- Hides and protects the motor behind a joint of a small arm that handles candy floss. Sugar dust must stay out, and cables must leave neatly.
- Datum: the joint's axis, on the back face of the arm's link.
- The link ends in a 64 mm disc about the axis. Toward the sensor it narrows to a bar 34 mm wide, with 24 mm fillets between the two.
- A round housing, 46 mm across, has an M3 thread in each of two opposite sides, 10 mm behind the datum.
- Behind it come a 42 mm gearbox and a 42 mm square motor, to 100 mm, then a 38 mm square encoder and brake, to 136 mm. On a second joint the drive ends at 102 mm.
- A 5 mm sensor sits 28 mm to one side, square to the screws, with its lead.
- Two leads, 5 and 2.5 mm thick, leave at the back.
- Room behind: 200 mm.
- 400 a year for both joints.

One cover for both joints gives 400 a year of a single shape, enough for a small mould. I use ABS with a 2.5 mm wall.

The sleeve is 47 mm wide inside at its mouth. On the sensor's side it reaches 35 mm from the axis, which leaves a channel for the lead; on the other side 23.5 mm is enough. It narrows by about 1° toward the back, so core and cavity pull straight apart, and at the end of the motor there is still 0.7 mm of air on the three tight sides.

At 138 mm depth, just behind the longer drive, it closes to a neck with a 9 mm hole, through which both leads pass. Toward the neck, each corner is rounded to 2 mm on its hollow side and 4.5 mm on the other, so the thickness stays even.

The two 3.4 mm screw holes are drilled afterwards. Moulding them would need side cores.

On the sensor's side the link is narrower than the mouth. The bare cover would let sugar dust in there, through a gap about 13 mm long and almost 5 mm wide at each of the two corners. So I glue a block of closed-cell foam into each corner, 15 mm along the long side, 10 mm along the short one and 11 mm deep, standing 1 mm proud of the rim so that the link squeezes it. That takes 800 blocks a year.

The leads alone would leave 39 mm² of the 9 mm hole open. It is filled with neutral-cure silicone once they are through and the cover is screwed on. To take the cover off, the silicone is cut out, and it is renewed afterwards.

CAD program (CadQuery, mm):

```python
"""Drive cover."""

import math
import cadquery as cq

CLEAR = {2.5: 2.9, 3: 3.4, 4: 4.5, 5: 5.5, 6: 6.6, 8: 9}  # ISO 273 clearance holes
SMALL = {"width": 5, "pilot_high": 2}  # 6802, 42 mm gearbox
SPIGOT = 2
SPACER = 8
DRIVES = {"shoulder": (60, 72, 57, 76), "elbow": (42, 40, 42, 40), "wrist": (42, 40, 42, 28)}  # gearbox and motor, across and long
BRAKES = {"shoulder": 32, "elbow": 22, "wrist": 0}  # length of the spring-applied brake behind the motor
ENCODER = 14
COVER_WALL = 2.5
COVER_SCREW_Z = -10


def rect(z, left, right, low, high, radius):
    """A rounded rectangular wire at height z."""
    c = radius * (1 - math.sqrt(0.5))
    return (
        cq.Workplane("XY", origin=(0, 0, z))
        .moveTo(left, low + radius)
        .threePointArc((left + c, low + c), (left + radius, low))
        .lineTo(right - radius, low)
        .threePointArc((right - c, low + c), (right, low + radius))
        .lineTo(right, high - radius)
        .threePointArc((right - c, high - c), (right - radius, high))
        .lineTo(left + radius, high)
        .threePointArc((left + c, high - c), (left, high - radius))
        .close()
        .val()
    )


def centred(z, wide, high, radius):
    return rect(z, -wide / 2, wide / 2, -high / 2, high / 2, radius)


def grown(window, by):
    left, right, low, high = window
    return left - by, right + by, low - by, high + by


def gear_face(joint):
    return SPIGOT - 2 * joint["width"] - SPACER - 2 - joint["pilot_high"]


COVER_ROOM, COVER_DRAFT, COVER_NECK, COVER_WAY = (-35, 23.5, -23.5, 23.5), 0.018, 16, 9  # room: left, right, low, high
COVER_FILLET = 2  # in the corners between its walls; their other side has one wall more
COVER_DEEP = -gear_face(SMALL) + DRIVES["elbow"][1] + DRIVES["elbow"][3] + BRAKES["elbow"] + ENCODER + 2


def cover_form(wall):
    """A rounded sleeve that narrows to a cable neck."""
    lean, neck = COVER_DRAFT * COVER_DEEP, COVER_NECK + 2 * wall
    shoulder_z = -COVER_DEEP - 0.5 * wall
    neck_z = -COVER_DEEP - 12 - 0.6 * wall
    end_z = -COVER_DEEP - 18 - wall
    sections = [
        rect(0, *grown(COVER_ROOM, wall), 7 + wall),
        rect(shoulder_z, *grown(COVER_ROOM, wall - lean), 7 + wall - lean),
        centred(neck_z, neck, neck, 5 + wall),
        centred(end_z, neck - 0.4, neck - 0.4, 4.8 + wall),
    ]
    form = cq.Workplane(obj=cq.Solid.makeLoft(sections, True))
    for z, more in ((shoulder_z, wall), (neck_z, COVER_WALL - wall), (end_z, wall)):
        form = form.edges().filter(lambda e: abs(e.Center().z - z) < 0.01).fillet(COVER_FILLET + more)
    return form


def moulded_cover():
    way = cq.Workplane("XY", origin=(0, 0, -COVER_DEEP)).circle(COVER_WAY / 2).extrude(-25)
    return cover_form(COVER_WALL).cut(cover_form(0)).cut(way)


screw_holes = cq.Workplane("XZ", origin=(0, 0, COVER_SCREW_Z)).circle(CLEAR[3] / 2).extrude(30, both=True)

# Fitted later against dust: a foam block in each corner of the mouth on the sensor's side, and silicone round the leads.
result = moulded_cover().cut(screw_holes)
```
